A thumb joystick on a school robot needs a cap.

Zero is the top face of the control unit's cover, on the stick's axis.

- Stem: 3.2 mm square, with its end 5.4 mm up. Below 2.9 mm it widens to a round neck.
- The stick tilts 5° each way about a point 1.7 mm below zero, and also pushes down.
- The cover has an 11.5 mm square window round the stick. The cap must not touch the cover at full tilt.

Pupils work it with about 2 N and may press with 10 N. The cap has to stay on in daily use, must not turn on the stem, and goes on by hand without glue. Stem and cap sizes will vary by several hundredths of a millimetre. We need 4,000 a year.

A tight square socket would be too loose or too stiff as sizes vary. So the socket is 3.3 mm square, with 0.05 mm of play a side, and four small ribs do the gripping. Each overlaps the stem by 0.1 mm and crushes as the cap is pushed on. The ribs start 0.4 mm inside, behind a 0.3 mm chamfer, so the cap finds the stem first.

ABS is stiff enough to pass the tilt without wobble, and still lets the ribs crush.

The socket is 2.1 mm deep, which puts the cap's underside 3.3 mm above the cover. At 5° its edge dips by less than 0.4 mm, so it stays clear. The roof is 1.2 mm thick and rests on the stem's end, which takes a hard press.

Outside, the cap is 8.5 mm across and 3.3 mm high, with 1° of draft and a 0.6 mm radius for the thumb.

The part in FreeCAD (millimetres):

```python
"""Stick cap. z = 0 is its underside, 3.3 mm above the cover's top face."""

import math

import FreeCAD as App
import Part
from FreeCAD import Vector

DRAFT = 1
CRUSH_RIB, CRUSH, SEAT_PLAY, RIB_START = 0.4, 0.2, 0.1, 0.4  # the cap grips by tight ribs in a socket with play
STICK_STEM = 3.2
CAP_H = 3.3
CAP_SOCKET = 2.1
STICK_CAP_D = 8.5


def rib_centre(across):
    """How far from its axis the crush ribs for a shaft or stem of this size stand."""
    return (across - CRUSH + CRUSH_RIB) / 2


top_radius = STICK_CAP_D / 2 - CAP_H * math.tan(math.radians(DRAFT))
cap = Part.makeCone(STICK_CAP_D / 2, top_radius, CAP_H)
cap = cap.makeFillet(0.6, [e for e in cap.Edges if abs(e.CenterOfMass.z - CAP_H) < 1e-4])

socket = STICK_STEM + SEAT_PLAY
cap = cap.cut(Part.makeBox(socket, socket, CAP_SOCKET, Vector(-socket / 2, -socket / 2, 0)))
mouth = [e for e in cap.Edges if isinstance(e.Curve, Part.Line) and abs(e.CenterOfMass.z) < 1e-4]
cap = cap.makeChamfer(0.3, mouth)

rib = Part.makeCylinder(CRUSH_RIB / 2, CAP_SOCKET - RIB_START, Vector(rib_centre(STICK_STEM), 0, RIB_START))
ribs = [rib.rotated(Vector(0, 0, 0), Vector(0, 0, 1), 90 * i) for i in range(4)]  # crush ribs
cap = cap.multiFuse(ribs).removeSplitter()

result = cap
Part.show(result)
```
